The driven wheel of a cheap robot car needs a rim that its owner can pull off and swap. Datum: the shoulder of the gearbox shaft; distances are outward from it.

The shaft end is 8 mm long and 5.4 across, with flats 3.7 apart, drafted by 0.6°. Two screw heads on the gearbox reach out to 1.3 mm, 23 mm from the axis, and the turning wheel must miss them.

A hollow rubber tyre, 68 mm across and 26 wide, has its middle at 17.5 mm. Its bore is 49.4 mm, with beads that sit in a seat 21.6 mm wide, and should be stretched by 2 to 3 %.

Loads are 20 N from the floor, 0.23 N m when the wheel is held, and a 50 N thumb on the middle of the outer face. The outside is on show. Volume: 40,000 a year.

For a part on show with spokes and a shaped socket, I choose injection-moulded ABS, with walls mostly between 1 and 2 mm.

The tyre's seat is 50.6 mm across, which stretches the bore by 1.2 / 49.4 = 2.4 %, and flanges of 53.4 mm hold the beads in. The rim is 25 mm wide. Its hub stands out 5 mm on the gearbox side and stops on the shaft's shoulder, so the tyre's side, at 4.5 mm, misses the screw heads by 3.2.

The socket follows the shaft's draft and is 0.04 mm tighter, so it grips the whole 8 mm; the force that pulls it off is to be tested. Its core runs on up to a closed cap 2.5 mm thick, where the thumb presses; the force goes straight down the hub tube into the shoulder.

Five spokes, 2 mm thick with a rib behind each, carry the floor load. They sit 2 mm behind the outer lip, which shields them. Their sides are about 4 mm high at the tips and on show; straight ones would scrape along the mould, so they have 0.6° of draft and narrow outward. Four small studs decorate the dished centre.

CAD program (FreeCAD, mm):

```python
"""Rim. z runs outward from its inner face; the shaft's shoulder, the datum, is at z = -5."""

import math
import FreeCAD as App
import Part
from FreeCAD import Vector

DRAFT = 0.6  # degrees, on moulded walls
LEAN = math.tan(math.radians(DRAFT))
PRESS_FIT = 0.04  # all round and over the whole seat: rim on the gearbox shaft
LEAD_IN = 0.3
RIM_R, RIM_W, RIM_EDGE_R = 26.7, 25, 0.5
LIP_R, LIP_ROUND = 23.5, 1.2
BARREL_R, BARREL_BORE_R = 25.3, 23.7
FLANGE_T, FLANGE_SLOPE = 1.3, 0.4
LEDGE_R, LEDGE_WALL_R, LEDGE_Z, LEDGE_T = 20.5, 22.5, 19.4, 1.6
SPOKES, SPOKE_R, SPOKE_Z = 5, 21.5, 23
SPOKE_TIP_W, SPOKE_TAPER, SPOKE_ROOT_R = 6, 16, 3
SPOKE_FALL, SPOKE_EDGE_R = 0.5, 0.6  # the face falls from the dish to the tips
SPOKE_T, SPOKE_FOOT_T = 2, 1.5
DISH_R, DISH_FLOOR_R, DISH_Z, DISH_ROUND = 9, 7, 18.8, 1
DISH_T, DISH_WALL = 1.7, 1.2
CAP_R, CAP_Z = 4.3, 21.3
STUDS, STUD_ANGLE = 4, 20
STUD_D, STUD_CIRCLE_R, STUD_Z = 1.4, 6.7, 20.6
RIB_T, RIB_Z = 1, 14.5
HUB_R = 4.4
HUB_OUT = 5
SHORT_DRAFT = 0.2  # by which the rim's short walls lean
SHAFT_D = 5.4
SHAFT_FLATS = 3.7
ORIGIN, AXIS = Vector(0, 0, 0), Vector(0, 0, 1)


def turn(point, degrees):
    return App.Rotation(AXIS, degrees).multVec(point)


def rounded_wire(points, radii):
    """A closed wire through these points, each corner rounded to its radius; 0 leaves it sharp."""
    corners = []
    for i, (point, r) in enumerate(zip(points, radii)):
        if not r:
            corners.append((point, None, point))
            continue
        back = (points[i - 1] - point).normalize()
        ahead = (points[(i + 1) % len(points)] - point).normalize()
        half = back.getAngle(ahead) / 2
        reach = r / math.tan(half)
        middle = point + (back + ahead).normalize() * (r / math.sin(half) - r)
        corners.append((point + back * reach, middle, point + ahead * reach))
    edges = []
    for i, (start, middle, end) in enumerate(corners):
        edges.append(Part.LineSegment(corners[i - 1][2], start).toShape())
        if middle is not None:
            edges.append(Part.Arc(start, middle, end).toShape())
    return Part.Wire(edges)


def revolved(points, rounds):
    """A section of (r, z) points turned about z; rounds gives the radii of its rounded corners."""
    wire = rounded_wire([Vector(r, 0, z) for r, z in points], [rounds.get(point, 0) for point in points])
    return Part.Face(wire).revolve(ORIGIN, AXIS, 360)


def drafted_bar(x, length, width, z, height, lean):
    """A bar along x that widens upward by this lean on each side."""
    low, high = width / 2, width / 2 + height * lean
    section = [Vector(x, -low, z), Vector(x, low, z), Vector(x, high, z + height), Vector(x, -high, z + height)]
    return Part.Face(Part.makePolygon(section + section[:1])).extrude(Vector(length, 0, 0))


def shaft_socket():
    """A socket for the TT gearmotor's shaft, 5.4 with flats 3.7. Socket and shaft have the same draft."""
    r, height = (SHAFT_D - PRESS_FIT) / 2, DISH_Z + HUB_OUT
    cone = Part.makeCone(r, r - height * LEAN, height, Vector(0, 0, -HUB_OUT)).rotated(ORIGIN, AXIS, 90)
    return cone.common(drafted_bar(-SHAFT_D, 2 * SHAFT_D, SHAFT_FLATS - PRESS_FIT, -HUB_OUT, height, -LEAN))


def spider():
    """Hub, dished centre and the five spokes, whose tips turn down onto the ledge."""
    slope, sector = math.tan(math.radians(SPOKE_TAPER)), 180 / SPOKES
    under, back, foot = SPOKE_Z - SPOKE_T, DISH_Z - DISH_T, SPOKE_R - SPOKE_FOOT_T
    hub = [(HUB_R, -HUB_OUT), (HUB_R + (back + HUB_OUT) * LEAN, back)]
    behind = [(DISH_FLOOR_R + DISH_WALL, back), (DISH_R + DISH_WALL, under), (foot - SHORT_DRAFT, under - SPOKE_FALL)]
    tips = [(foot, LEDGE_Z - LEDGE_T), (SPOKE_R + SHORT_DRAFT, LEDGE_Z - LEDGE_T), (SPOKE_R, SPOKE_Z - SPOKE_FALL)]
    dish = [(DISH_R, SPOKE_Z), (DISH_FLOOR_R, DISH_Z)]
    cap = [(CAP_R + SHORT_DRAFT, DISH_Z), (CAP_R, CAP_Z)]
    rounds = dict.fromkeys([*dish, hub[1], *behind[:2]], DISH_ROUND)
    rounds.update(dict.fromkeys([cap[1], hub[0], behind[2]], SPOKE_EDGE_R))
    body = revolved([(0, -HUB_OUT), *hub, *behind, *tips, *dish, *cap, (0, CAP_Z)], rounds)
    plans = []
    for z in (-RIM_W, RIM_W):  # the spokes' sides are drafted and narrow outward
        draft = (SPOKE_Z - z) * LEAN
        half = SPOKE_TIP_W / 2 + draft / math.cos(math.radians(SPOKE_TAPER))
        root_x = (half + SPOKE_R * slope) / (math.tan(math.radians(sector)) + slope)
        tip = half - (RIM_R - SPOKE_R) * slope
        root = turn(Vector(root_x / math.cos(math.radians(sector)), 0, z), sector)
        star = [turn(point, 2 * sector * k) for k in range(SPOKES) for point in (Vector(RIM_R, -tip, z), Vector(RIM_R, tip, z), root)]
        plans.append(rounded_wire(star, [0, 0, SPOKE_ROOT_R - draft] * SPOKES))
    spokes = body.common(Part.makeLoft(plans, True, True))
    face = max((f for f in spokes.Faces if f.BoundBox.ZMin > SPOKE_Z - SPOKE_T / 2), key=lambda f: f.Area)
    edges = [e for e in face.Edges if not e.isSeam(face) and math.hypot(e.CenterOfMass.x, e.CenterOfMass.y) > DISH_R + DISH_WALL]
    return spokes.makeFillet(SPOKE_EDGE_R, edges)


spokes, socket = spider(), shaft_socket()
ledge_back, in_ledge, in_spoke, in_dish = LEDGE_Z - LEDGE_T, LEDGE_Z - LEDGE_T / 2, SPOKE_Z - SPOKE_T, DISH_Z - DISH_T / 2
in_barrel, in_foot = (BARREL_R + BARREL_BORE_R) / 2, SPOKE_R - SPOKE_FOOT_T / 2

# a rib behind each spoke
rib = drafted_bar(HUB_R / 2, BARREL_R, RIB_T, RIB_Z, SPOKE_Z - RIB_Z, LEAN)
rib_space = revolved([(0, 0), (in_barrel, 0), (in_barrel, in_ledge), (in_foot, in_ledge), (in_foot, in_spoke), (DISH_R + DISH_WALL / 2, in_spoke + SPOKE_FALL),
                      (DISH_FLOOR_R + DISH_WALL / 2, in_dish), (0, in_dish)], {})
ribs = [rib.rotated(ORIGIN, AXIS, 360 / SPOKES * k).common(rib_space) for k in range(SPOKES)]

# tyre seat between two flanges, lip and ledge
seat = [(RIM_R, FLANGE_T), (BARREL_R, FLANGE_T + FLANGE_SLOPE), (BARREL_R, RIM_W - FLANGE_T - FLANGE_SLOPE), (RIM_R, RIM_W - FLANGE_T)]
ledge = [(LEDGE_WALL_R, LEDGE_Z), (LEDGE_R + SHORT_DRAFT / 2, LEDGE_Z), (LEDGE_R, ledge_back), (BARREL_BORE_R - 1.5 * ledge_back * LEAN, ledge_back)]
rounds = dict.fromkeys([(LIP_R, RIM_W), (BARREL_BORE_R, 0)], LIP_ROUND)
rounds.update(dict.fromkeys([(RIM_R, RIM_W), (RIM_R, 0), ledge[0], ledge[-1]], RIM_EDGE_R))
barrel = revolved([(BARREL_BORE_R, 0), (RIM_R, 0), *seat, (RIM_R, RIM_W), (LIP_R, RIM_W), *ledge], rounds)

stud = Part.makeCone(STUD_D / 2, (STUD_D - SHORT_DRAFT) / 2, STUD_Z - in_dish, Vector(STUD_CIRCLE_R, 0, in_dish))
studs = [stud.rotated(ORIGIN, AXIS, STUD_ANGLE + 360 / STUDS * k) for k in range(STUDS)]

rim = spokes.multiFuse(ribs).fuse(barrel).multiFuse(studs)
# the socket grips the whole shaft end, stops on its shoulder, and cores the hub up to the cap
rim = rim.cut(socket).removeSplitter()
mouth = [e for e in rim.Edges if e.BoundBox.ZMax < -HUB_OUT + 0.01 and e.BoundBox.XMax < SHAFT_D / 2 + LEAD_IN]
result = rim.makeChamfer(LEAD_IN, mouth)
Part.show(result)
```
